- Carries notices for the line crew on the end of a pole mounted transformer. The wording is applied later and needs 155 x 200 mm clear of fasteners.
- Two hang side by side on two level steel brackets, 4 mm thick, whose faces stand 60 mm off the tank.
- Datum: the unit's upright centre line and the lower bracket's row of holes. Each plate uses four 3.3 mm holes, 25 and 162 mm from the centre line, at heights 0 and 210 mm.
- The lower bracket reaches 12.5 mm above its row. The upper one reaches 17 mm below its own.
- Another plate begins 226 mm above the datum row. Keep 5 mm from it, and 20 mm between the pair.
- Load: its own weight and wind.
- Sun and rain for the life of the transformer, with no repainting.
- 600 a year.

This is a flat sheet that has to stay legible and free of rust, so the material matters more than the shape. I use 304 stainless, cut by laser and painted. A scratch, or the cut edge of a hole, then doesn't bleed rust across the text.

The plate is 163 x 230 mm. That leaves 24 mm between the pair and 6 mm below the plate above. Its holes are 137 x 210 mm apart, to suit the brackets, and lie 13 mm from the sides and 10 mm from the top and bottom. Between the rivet heads about 203 mm of height stays clear for the wording.

I choose 3.2 mm blind rivets, because nobody has to reach behind the brackets. They grip 5 to 6.5 mm, and 1.5 mm of plate on 4 mm of bracket makes 5.5 mm.

The corners have a 2 mm radius, so they don't catch a glove.

The model, in build123d:

```python
"""Notice plate, drawn about its own centre, with y up and its back on z = 0.

On the unit this centre lies 93.5 mm to either side of the upright centre line, and 105 mm above the lower bracket's row of holes.
"""

from build123d import *

BOTH = (-1, 1)
RIVET_HOLE = 3.3
SKID_Z = 660
BRACKET_LOW_Z = SKID_Z + 304
BRACKET_MID_Z = SKID_Z + 527
PLATE_T, PLATE_W, PLATE_GAP, PLATE_EDGE, PLATE_SIDE, RIVET_ROW = 1.5, 350, 24, 10, 13, 13
NOTICE_W, NOTICE_H = (PLATE_W - PLATE_GAP) / 2, BRACKET_MID_Z - RIVET_ROW - BRACKET_LOW_Z + 2 * PLATE_EDGE


def plate(length, width, t, holes=(), hole=0, corner=0):
    with BuildPart() as part:
        with BuildSketch() as blank:
            Rectangle(length, width)
            if corner:
                fillet(blank.vertices(), corner)
            if holes:
                with Locations(*holes):
                    Circle(hole / 2, mode=Mode.SUBTRACT)
        extrude(amount=t)
    return part.part


holes = [(a * (NOTICE_W / 2 - PLATE_SIDE), b * (NOTICE_H / 2 - PLATE_EDGE)) for a in BOTH for b in BOTH]

result = plate(NOTICE_W, NOTICE_H, PLATE_T, holes, RIVET_HOLE, corner=2)
```
